Inside a servo motor, a small optical encoder rides on the end of the shaft. You design its body, which holds two bearings, surrounds the glass disc and carries the circuit board. Datum is the body's front face.

- Bearings: two of 15 x 24 x 5 mm, from 0 to 5 and from 7 to 12 mm, bonded in.
- Disc: 50 mm across, from 14.5 to 16 mm.
- Board: 68 mm across, its face at 21 mm, closing the disc's room. M3 screws at 45°, 135°, 225° and 315°, and 2 mm dowels at 0° and 180°, all on a 60 mm circle.
- A flexing steel leaf lies against the datum face. It has a 36 mm hole and is held by M3 screws at 135° and 315° on the 60 mm circle. Nothing else may touch it.

Loads are tiny, but disc and board must stay true to each other. It runs near 100 °C. 3,000 a year.

The shape is a cup on a neck with bosses round it, so I die-cast it in A380 and machine only what must be true: the bearing bore, both end faces and the holes.

Both bearing seats are 24.01 mm, with a 2 mm rib of 22 mm bore between them to set the rings' distance. The 0.01 mm of play leaves room for the adhesive.

The leaf decides the front. The neck is 31 mm across, narrower than the leaf's 36 mm hole. The cup's floor begins only 9.5 mm further back. Two bosses alone come forward to the datum, at 135° and 315°, and take the leaf's screws. The other four stop behind the floor's front, so the leaf can bend freely.

The cup's room is about 52 mm wide, which leaves the disc nearly 1 mm all round. Its wall is about 2.5 mm. The board's screws only clamp; two 2 mm dowel holes place the board, so it returns to the same spot after service.

The part in build123d (millimetres):

```python
"""Encoder body. Carries the bearings and the board, which shuts the disc in."""

import math
from build123d import *

PITCH = {3: 0.5, 4: 0.7, 5: 0.8, 6: 1.0, 12: 1.75}
DRILL_POINT = 140
SKIM, CAST_RADIUS = 0.5, 0.6  # machining stock and inside corners of die castings
ENCODER_BEARING = (15, 24, 5, 17.9)
RING_PLAY = 0.01
SLEEVE_EDGE = 0.3
POST_ANGLE = 45
ENCODER_L, ENCODER_D, ENCODER_ROOM_D, ENCODER_FLOOR, ENCODER_NECK_D, ENCODER_SHOULDER = 21, 57.5, 52, 2.5, 31, (22, 2)
ENCODER_SCREW_CIRCLE = 60
ENCODER_BOSS_D = 7
ENCODER_THREAD = 5.5
DOWEL_D = 2
DOWEL_DEPTH = 4
BEARING_SPAN = 2 * ENCODER_BEARING[2] + ENCODER_SHOULDER[1]


def polar(radius, angle):
    return radius * math.cos(math.radians(angle)), radius * math.sin(math.radians(angle))


def ring_of(circle, count, start=0):
    return [polar(circle / 2, start + 360 * k / count) for k in range(count)]


LEAF_SCREWS = ring_of(ENCODER_SCREW_CIRCLE, 2, POST_ANGLE + 90)
BOARD_SCREWS = ring_of(ENCODER_SCREW_CIRCLE, 4, POST_ANGLE)
DOWELS = ring_of(ENCODER_SCREW_CIRCLE, 2)
DOWN = (Align.CENTER, Align.CENTER, Align.MAX)


def rounded(corners):
    """A face through (x, y, corner radius) points."""
    with BuildSketch() as shape:
        Polygon(*[c[:2] for c in corners], align=None)
        for radius in {c[2] for c in corners} - {0}:
            fillet(shape.vertices().filter_by(lambda v: any(r == radius and math.hypot(v.X - x, v.Y - y) < 1e-4 for x, y, r in corners)), radius)
    return shape.sketch


def section(points):
    """Half section of a turned shape, from (diameter, z) points."""
    return Plane.XZ * Face(Wire.make_polygon([(d / 2, z) for d, z in points]))


def cast_section(points):
    """Half section with radii, from (diameter, z, corner radius) points."""
    return Plane.XZ * rounded([(d / 2, z, r) for d, z, r in points])


def from_front(points, z):
    """Places for holes that enter at z and run to the rear."""
    return [Location((x, y, z), (0, 180, 0)) for x, y in points]


def from_rear(points, z):
    return [Location((x, y, z)) for x, y in points]


def drilled_depth(size, thread):
    return thread + 2.5 * PITCH[size]


def point_length(d):
    return d / 2 / math.tan(math.radians(DRILL_POINT / 2))


class TappedHole(BasePartObject):
    """A blind metric thread down -z, with its core hole and drill point."""

    def __init__(self, size, thread):
        core, depth = size - PITCH[size], drilled_depth(size, thread)
        outline = [(0, 0), (size, 0), (size, -thread), (core, -thread), (core, -depth), (0, -depth - point_length(core))]
        super().__init__(Solid.revolve(section(outline), 360, Axis.Z), mode=Mode.SUBTRACT)


ENCODER_SEAT = ENCODER_BEARING[1] + RING_PLAY
ENCODER_BORE = [(ENCODER_SEAT + 2 * SLEEVE_EDGE, 0), (ENCODER_SEAT, SLEEVE_EDGE), (ENCODER_SEAT, ENCODER_BEARING[2]), (ENCODER_SHOULDER[0], ENCODER_BEARING[2])]
ENCODER_BORE += [(d, BEARING_SPAN - z) for d, z in ENCODER_BORE[::-1]]


def encoder_casting():
    top, floor, core = ENCODER_L + SKIM, BEARING_SPAN - ENCODER_FLOOR, ENCODER_SHOULDER[0] - 3 * SKIM
    with BuildPart() as casting:
        cup = [(core, -SKIM, 0), (ENCODER_NECK_D - 0.6, -SKIM, 0), (ENCODER_NECK_D, floor, CAST_RADIUS), (ENCODER_D - 0.6, floor, 1), (ENCODER_D, top, 0),
               (ENCODER_ROOM_D + 0.6, top, 0), (ENCODER_ROOM_D - 0.4, BEARING_SPAN, CAST_RADIUS), (core + 1.2, BEARING_SPAN, 0)]
        revolve(cast_section(cup), Axis.Z)
        for places, depth in ((LEAF_SCREWS, top + SKIM), (ring_of(ENCODER_SCREW_CIRCLE, 2, POST_ANGLE) + DOWELS, top - floor - 1)):
            with BuildSketch(Plane.XY.offset(top)):
                with Locations(*places):
                    Circle(ENCODER_BOSS_D / 2)
            extrude(amount=-depth, taper=1)
    return casting.part


with BuildPart() as body:
    add(encoder_casting())
    split(bisect_by=Plane.XY, keep=Keep.TOP)
    split(bisect_by=Plane.XY.offset(ENCODER_L), keep=Keep.BOTTOM)
    revolve(section([(0, 0), *ENCODER_BORE, (0, BEARING_SPAN)]), Axis.Z, mode=Mode.SUBTRACT)
    with Locations(*from_front(LEAF_SCREWS, 0), *from_rear(BOARD_SCREWS, ENCODER_L)):
        TappedHole(3, ENCODER_THREAD)
    with Locations(*from_rear(DOWELS, ENCODER_L)):
        Cylinder(DOWEL_D / 2, DOWEL_DEPTH + 1, align=DOWN, mode=Mode.SUBTRACT)

result = body.part
```
